Design the bracket that presents a reflector to three horizontal laser beams. Datum: on the top of a base block of 66 x 73 mm, midway in x and 33 mm from its +y side, z up, beams arriving from -x. The base has M3 threads at x -11.5 and 20.5, y ±16; its front face is at x = -33, and the moving table lies 29 mm below the datum. The reflector is 43 mm square and 20 mm thick, weighs 0.1 kg, and mounts on a face at x = -45, centred at y 0, z -7, with four M3 screws 17 mm above, below and to each side of its centre. A chuck covers the bracket, with its underside at z 16. Acceleration reaches 3 m/s², and the reflector may move no more than 10 nm against the base. Clean room, 20 a year.

The reflector's centre lies below the base's top, so the bracket must reach forward and then down. I mill it as one L from 6061-T6, because a joint at the corner could creep. The top plate is 80 x 66 x 15 mm and stays 1 mm under the chuck. The leg is 10 mm thick and ends 0.5 mm above the table, so the bracket rests on the base alone. It also leaves 2 mm to the base's front.

At 3 m/s² the reflector pushes with 0.3 N, and the leg's own 0.05 kg with 0.15 N. About the top plate's mid-height that makes 0.3 x 14.5 + 0.15 x 21.8 = 7.6 N mm, which bends the plate over the 28.5 mm from the leg to the front screws. The leg's tip, 36 mm below, then moves 7.6 x 28.5 x 36 / (69,000 x 18,560) = 0.000006 mm, or 6 nm. The leg's own bending adds under 2 nm, so even the reflector's lower edge moves only about 8 nm.

The front face is 43.5 mm high and backs the whole reflector. Its four M3 holes are 7.5 mm deep, so they stay blind in the leg. The screws into the base are sunk 5 mm to keep their heads clear of the chuck.

The model, in build123d:

```python
"""Holder."""

from build123d import *

UP = (0, 0, 1)
LEFT = (-1, 0, 0)
NEAR = (0, -1, 0)
UNDER = (Align.CENTER, Align.CENTER, Align.MAX)
CUT, BOTH = Mode.SUBTRACT, (-1, 1)


def spots(out, points):
    """Mouths of holes, their z axes pointing out of the piece."""
    return [Plane(point, z_dir=out).location for point in points]


def sunk(place, mouths, depth=0):
    """The mouths of a placed piece, followed so deep into their holes."""
    return [place * mouth * Pos(0, 0, -depth) for mouth in mouths]


def seen(place, mouths):
    """The mouths of another piece, from the origin of the piece at this place."""
    return [place.inverse() * mouth for mouth in mouths]


def facing(point, out, along):
    return Plane(point, x_dir=along, z_dir=out).location


METRIC = {3: (0.5, 3.4, 6.2, 5.5, 2.5), 4: (0.7, 4.5, 8.2, 7, 3), 5: (0.8, 5.5, 10, 8.5, 4),
          6: (1, 6.6, 11, 10, 5), 8: (1.25, 9, 14, 13, 6)}
TABLE_T = 18
TABLE_Z = 98
AXIS_Y = 99
AXIS_Z = 138
FOOT_H = 29
HOLDER_W = 66
HOLDER_TOP = 15
HOLDER_LEG = 10
HOLDER_GRID = 32
FOOT = Pos(391, AXIS_Y, TABLE_Z + TABLE_T)
HOLDER = FOOT * Pos(0, 0, FOOT_H)
HOLDER_X = (-45, 35)
HOLDER_HOLES = spots(UP, [(4.5 + s * HOLDER_GRID / 2, t * HOLDER_GRID / 2, HOLDER_TOP) for s in BOTH for t in BOTH])
REFLECTOR_T = 20
REFLECTOR = facing((FOOT.position.X + HOLDER_X[0], AXIS_Y, AXIS_Z), LEFT, NEAR)
REFLECTOR_HOLES = spots(UP, [(x, y, REFLECTOR_T) for s in BOTH for x, y in ((s * 17, 0), (0, s * 17))])


def block(x, y, z, mode=Mode.ADD):
    """A box between pairs of coordinates; a single size is centred."""
    (x0, x1), (y0, y1), (z0, z1) = [v if isinstance(v, tuple) else (-v / 2, v / 2) for v in (x, y, z)]
    with Locations((x0, y0, z0)):
        Box(x1 - x0, y1 - y0, z1 - z0, align=Align.MIN, mode=mode)


def holes(mouths, d, depth):
    with Locations(*mouths):
        Cylinder(d / 2, depth, align=UNDER, mode=CUT)


def screw_holes(mouths, m, depth, head=0):
    """Clearance holes, counterbored so deep for the head."""
    holes(mouths, METRIC[m][1], depth)
    if head:
        holes(mouths, METRIC[m][2], head)


with BuildPart() as holder:
    block(HOLDER_X, HOLDER_W, (0, HOLDER_TOP))
    block((HOLDER_X[0], HOLDER_X[0] + HOLDER_LEG), HOLDER_W, (0.5 - FOOT_H, 0))
    chamfer(holder.edges().filter_by(Axis.Z).group_by(Axis.X)[0] + holder.edges().filter_by(Axis.Z).group_by(Axis.X)[-1], 2)
    screw_holes(HOLDER_HOLES, 3, HOLDER_TOP, 5)
    holes(seen(HOLDER, sunk(REFLECTOR, REFLECTOR_HOLES, REFLECTOR_T)), 3, 7.5)

result = holder.part
```
